It closes the outer end of a blown air bellows in a rehabilitation glove and gives the soft tube something hard to be held by.

Measured along the bellows' axis from the bellows' end face, y = 0:

- Bellows end: soft PP with rubber, 11 mm outside, about 9 mm bore. The joint must be airtight.
- Holder: a wall from y = 1.1 to 2.5 with a slot 8.1 mm wide, entered from the side. Behind it a 12 mm seat; beyond it a room to y = 5.5, reaching 6.2 mm from the axis outward.
- Loads: 13 N toward +y under pressure, 8 N back under vacuum, about 65,000 cycles.
- Air inside between -50 and +80 kPa.
- 100,000 a year.

PP welds to the PP in the bellows, so a hot-plate butt weld seals and holds without glue or a clamp. The weld face matches the bellows' 11 mm outside. On the ring between 11 and 9 mm, 31 mm², the 13 N gives 0.4 MPa.

A groove 8 mm across, from y = 1 to 2.6, takes the holder's wall with 0.1 mm of play each way. The 11 mm shoulder behind it passes on the push, and the 12 mm button in front of it the pull. The button is 2.7 mm thick and ends at y = 5.3, clear of the room's end. Its front edge tapers to 11.2 mm.

A solid plug would sink as it cools. A blind bore of about 5.3 mm, 3.9 mm deep, leaves 1.35 mm of wall at the groove and 1.4 mm at the end. The button stays a ring 3.4 by 2.7 mm, about twice as thick, and can still sink a little; there it only adds play. Two mould halves part along the axis, round one core.

The part in CadQuery (millimetres):

```python
"""End plug. Welded on the bellows' end at y = 0. The holder's wall lies in its groove and takes both push and pull"""

import cadquery as cq

NECK_D = 12
WELD_D = 11
PLUG_NECK_D, PLUG_NECK, BUTTON_T = 8, (1, 2.6), 2.7  # the end plug's groove, from and to, and its button


def turned(rows):
    """A solid of revolution about Y from rows (y, diameter)."""
    outline = [(0, rows[0][0]), *((d / 2, y) for y, d in rows), (0, rows[-1][0])]
    return cq.Workplane("XY").polyline(outline).close().revolve(360, (0, 0, 0), (0, 1, 0))


END_PLUG_ROOM = [(0, PLUG_NECK_D - 2.6), (PLUG_NECK[1] + BUTTON_T - 1.4, PLUG_NECK_D - 2.8)]

start, end = PLUG_NECK
plug = turned([(0, WELD_D), (start - 0.05, WELD_D), (start, PLUG_NECK_D), (end, PLUG_NECK_D), (end + 0.05, NECK_D), (end + BUTTON_T - 0.5, NECK_D),
               (end + BUTTON_T - 0.1, NECK_D - 0.8), (end + BUTTON_T, 4)])
plug = plug.cut(turned(END_PLUG_ROOM))

result = plug
```
